Design the right side of a small indoor tracked robot's frame. In mm: x inboard from its outer face, y rearward from the middle road wheel, z up from the floor.
- M6 axles at (y, z): (−90, 25), (0, 25), (90, 25); idler (−120, 60), adjustable 2.5 forward; top roller y 19.5, adjustable from z 73 to 94.
- Gearmotor on the inboard side: shaft (127.5, 58.5), boss 12; six M3 threads on a 31 circle about (120.5, 58.5), one straight below.
- Deck underside z 122; M4 screws at x 10.5, y −8.5 and 120. In line with them the deck has M3 slots, 3.4 wide, from y 4 to 52 and from 60 to 108, which must go on through this part.
- Motor plug, 3.85 wide, 6.85 high, ears 7.7 × 3.8, latch 1.8 × 1.4 below, facing rearward; snaps into a 2 panel: front face y 129, centre x 26, z 110.

The track lifts with 27 N and pulls the idler with 55 N, both 23 outboard. Keep 15 ground clearance. 2,000 a year.

The part is mostly holes in one plane, plus a seat for the deck and a panel for the plug. Sheet does all of it: 2 mm 5052-H32, laser cut and bent twice, with no press tool to pay for at 2,000 a year. The alloy takes the 2 mm inside bend, and the plug needs that thickness.

An 18 mm flange turns inward at the top for the deck screws. A lug bends down from its tail and holds the plug, and a relief slot separates the flange from the plate's tail.

Lobes of 7.5 mm radius surround the road axles, leave 17.5 mm to the floor and give the nuts a full seat. The idler and the roller get 6.4 mm slots, so their axles clamp anywhere in their travel. Windows and ovals save mass. There are also spare holes and a second motor pattern.

The lifting load bends the sheet by 27 × 24 = 650 N mm, and the idler's pull by 55 × 24 = 1,320 N mm. The idler's nose is the softest place and must be tested.

The part in CadQuery (millimetres):

```python
"""Right plate. Outer face on x = 0; the flange turns inward."""

import math
import cadquery as cq

ROAD_STEP = 90
ROAD_Z = 25
REAR, MIDDLE, FRONT = ROAD_AXLES = [(y, ROAD_Z) for y in (ROAD_STEP, 0, -ROAD_STEP)]
IDLER = (-120, 60)  # at the rear end of its slot on a new track
ROLLER = (19.5, 92.5)  # set in its slot to take up the track's slack
SPROCKET = (127.5, 58.5)
SHEET = 2
BEND_R = 2
PLATE_X = 79.5  # from the robot's middle to the plate's outer face; DECK_SCREW_X counts from the middle too
FLANGE_TOP = 122
BEND_Z = FLANGE_TOP - SHEET - BEND_R
FLANGE_W = 18
FLANGE_FRONT, FLANGE_REAR = -19, 127
RELIEF_W, RELIEF_DEPTH = 2, 1.5  # bend relief between flange and tail
M3_HOLE = 3.2
M4_HOLE = 4.5
M6_HOLE = 6.4
LOBE_R, NOSE_R = 7.5, 10
PLATE_CORNERS = [
    (*FRONT, LOBE_R), (-79.5, 18.5, -4), (-59, 20, -10), (-27, 20, -10), (-10.5, 18.5, -4),
    (*MIDDLE, LOBE_R), (10.5, 18.5, -4), (29, 20, -10), (64, 20, -10), (79.5, 18.5, -4),
    (*REAR, LOBE_R), (101, 17, -4), (136, 48, 12), (139, 71, 9),
    (97, 90, -5), (89, 95, -3), (89, 97.5, -3), (113, 100, -10),
    (131.5, 115, 5), (132, FLANGE_TOP - 4, 4), (FLANGE_FRONT + 1, FLANGE_TOP - 1, 1), (FLANGE_FRONT + 1, BEND_Z - 0.5, 1),
    (-15, 112, -3.5), (-37.5, 99, -5), (-92, 92, 2), (-117.5, 74, -4), (*IDLER, NOSE_R),
]
PLATE_WINDOWS = [
    [(-42.5, 57.5, 2), (8.5, 60.5, 5), (6, 69.5, 3), (-44.5, 67.5, 5)],
    [(34.5, 57.5, 2), (69, 60.5, 5), (66.5, 69.5, 3), (33, 67.5, 5)],
    [(-13, 99, 1.5), (3, 106, 8), (23, 110, 1.5), (1, 108.5, 3)],
]
OVAL_L, OVAL_W, OVAL_TILT, OVAL_Z = 12.5, 8.5, 15, 38
SLOT_LOW, SLOT_HIGH = 73, 94  # the top roller's slot
IDLER_TRAVEL = 2.5  # forward, under the nut
SPARE_HOLES = [(24, 44), (-39, 87), (-70, 87), (-98, 78), (-106.5, 69.5), (-66, 45.5), (-86, 46)]
TAIL_HOLE = (132, 115)
SPARE_MOTOR = (49.5, 97.5)
BOSS_HOLE = 12.3
SMALL_MOTOR_HOLE, SMALL_MOTOR_STEP = 3, 17  # face of a 25 mm gearmotor
OTHER_MOTOR_HOLES = [(-11.8, 0.7), (11.8, 0.7), (0, -19.8)]
DECK_SCREW_X, DECK_SCREW_YS = 69, (120, -8.5)
MOUNT_SLOT_W = 3.4  # M3 slots for the buyer's boards and battery
EDGE_SLOTS = [(4, 52), (60, 108)]  # from y, to y; in line with the deck screws, through deck and flange
SHAFT_OFFSET = 7
MOTOR_CIRCLE = 31
MOTOR_HOLES = [(MOTOR_CIRCLE / 2 * math.cos(a), MOTOR_CIRCLE / 2 * math.sin(a) - SHAFT_OFFSET) for a in map(math.radians, range(0, 360, 60))]
PLUG_W = 3.85
PLUG_H = 6.85
EAR_SPAN = 7.7
EAR_W = 3.8
LATCH_W, LATCH_H = 1.8, 1.4
CUT_OUT_PLAY = 0.2
LUG_W, LUG_ROOT, LUG_BOTTOM = 16, 16, 102
LUG_X, LUG_Y = FLANGE_W + LUG_W / 2, FLANGE_REAR + BEND_R  # from the plate's outer face; its front face
PLUG_Z = 110


def unit(vector):
    return vector / abs(vector)


def outline(corners):
    """A closed wire in (y, z) whose straight edges run tangent from corner arc to corner arc, anticlockwise."""
    arcs = [(complex(u, v), r) for u, v, r in corners]
    sides = []
    for (a, ra), (b, rb) in zip(arcs, arcs[1:] + arcs[:1]):
        tilt = math.asin((ra - rb) / abs(b - a))
        out = -1j * unit(b - a) * complex(math.cos(tilt), math.sin(tilt))
        sides.append([(p.real, p.imag) for p in (a + ra * out, b + rb * out)])
    wire = cq.Workplane("YZ").moveTo(*sides[0][0])
    for (_, end), (onward, _) in zip(sides, sides[1:] + sides[:1]):
        wire = wire.lineTo(*end).tangentArcPoint(onward, relative=False)
    return wire.close()


def motor_cut_out():
    """The boss hole and screw holes of a motor, about its shaft."""
    return (
        cq.Workplane("YZ")
        .circle(BOSS_HOLE / 2)
        .pushPoints(MOTOR_HOLES + OTHER_MOTOR_HOLES)
        .circle(M3_HOLE / 2)
        .rarray(1, SMALL_MOTOR_STEP, 1, 2)
        .circle(SMALL_MOTOR_HOLE / 2)
        .extrude(SHEET)
    )


def plate_web():
    """The upright part of a side plate."""
    web = (
        outline(PLATE_CORNERS)
        .extrude(SHEET)
        .pushPoints([(FLANGE_REAR + RELIEF_W - 100, BEND_Z + 5)])
        .rect(200, 10)
        .cutBlind(SHEET)
        .pushPoints([(FLANGE_REAR + RELIEF_W / 2, BEND_Z)])
        .slot2D(2 * RELIEF_DEPTH, RELIEF_W, 90)
        .cutBlind(SHEET)
    )
    for window in PLATE_WINDOWS:
        web = web.cut(outline(window).extrude(SHEET))
    web = (
        web.pushPoints(ROAD_AXLES)
        .circle(M6_HOLE / 2)
        .cutBlind(SHEET)
        .pushPoints([(IDLER[0] - IDLER_TRAVEL / 2, IDLER[1])])
        .slot2D(IDLER_TRAVEL + M6_HOLE, M6_HOLE)
        .cutBlind(SHEET)
        .pushPoints([(ROLLER[0], (SLOT_LOW + SLOT_HIGH) / 2)])
        .slot2D(SLOT_HIGH - SLOT_LOW + M6_HOLE, M6_HOLE, 90)
        .cutBlind(SHEET)
        .pushPoints([(y, OVAL_Z) for y, _ in ROAD_AXLES])
        .slot2D(OVAL_L, OVAL_W, OVAL_TILT)
        .cutBlind(SHEET)
        .pushPoints([*SPARE_HOLES, TAIL_HOLE])
        .circle(M3_HOLE / 2)
        .cutBlind(SHEET)
    )
    motor = motor_cut_out()
    web = web.cut(motor.rotate((0, 0, 0), (1, 0, 0), -90).translate((0, *SPROCKET)))
    return web.cut(motor.translate((0, *SPARE_MOTOR)))


def quarter_bend(plane, centre, side):
    """The section of a right-angled bend, about its centre; side is -1 or 1 along the plane's x."""
    outer, inner = SHEET + BEND_R, BEND_R
    d = math.sqrt(0.5)
    return (
        cq.Workplane(plane, origin=centre)
        .moveTo(side * outer, 0)
        .threePointArc((side * outer * d, outer * d), (0, outer))
        .lineTo(0, inner)
        .threePointArc((side * inner * d, inner * d), (side * inner, 0))
        .close()
    )


def plug_cut_out():
    """Passes the plug's body, its ears along x and its latch, which is down on the lug."""
    centre = cq.Workplane(origin=(LUG_X, LUG_Y, PLUG_Z))
    latch = PLUG_H / 2 + LATCH_H + CUT_OUT_PLAY
    across = (True, False, True)
    return (
        centre.box(PLUG_W + 2 * CUT_OUT_PLAY, SHEET, PLUG_H + CUT_OUT_PLAY, centered=across)
        .union(centre.box(EAR_SPAN + CUT_OUT_PLAY, SHEET, EAR_W + CUT_OUT_PLAY, centered=across, combine=False))
        .union(centre.box(LATCH_W + CUT_OUT_PLAY, SHEET, latch, centered=across, combine=False).translate((0, 0, -latch / 2)))
    )


screw_x = PLATE_X - DECK_SCREW_X

flange_bend = quarter_bend("XZ", (SHEET + BEND_R, FLANGE_REAR, BEND_Z), -1).extrude(FLANGE_REAR - FLANGE_FRONT)

flange = (
    cq.Workplane("XY", origin=(0, 0, FLANGE_TOP - SHEET))
    .polyline([
        (SHEET + BEND_R, FLANGE_FRONT),
        (FLANGE_W, FLANGE_FRONT),
        (FLANGE_W, FLANGE_REAR - LUG_ROOT),
        (FLANGE_W + LUG_W, FLANGE_REAR - LUG_ROOT),
        (FLANGE_W + LUG_W, FLANGE_REAR),
        (SHEET + BEND_R, FLANGE_REAR),
    ])
    .close()
    .extrude(SHEET)
    .edges("|Z")
    .edges("not(<X or >Y)")
    .fillet(SHEET)
    .pushPoints([(screw_x, y) for y in DECK_SCREW_YS])
    .circle(M4_HOLE / 2)
    .cutBlind(SHEET)
)
for start, end in EDGE_SLOTS:
    flange = (
        flange.pushPoints([(screw_x, (start + end) / 2)])
        .slot2D(end - start, MOUNT_SLOT_W, 90)
        .cutBlind(SHEET)
    )

# the plug's lug
lug_bend = quarter_bend("YZ", (FLANGE_W, FLANGE_REAR, BEND_Z), 1).extrude(LUG_W)
lug = (
    cq.Workplane(origin=(LUG_X, LUG_Y, LUG_BOTTOM))
    .box(LUG_W, SHEET, BEND_Z - LUG_BOTTOM, centered=(True, False, False))
    .edges("|Y and <Z")
    .fillet(SHEET)
    .cut(plug_cut_out())
)

result = plate_web().union(flange_bend).union(flange).union(lug_bend).union(lug)
```
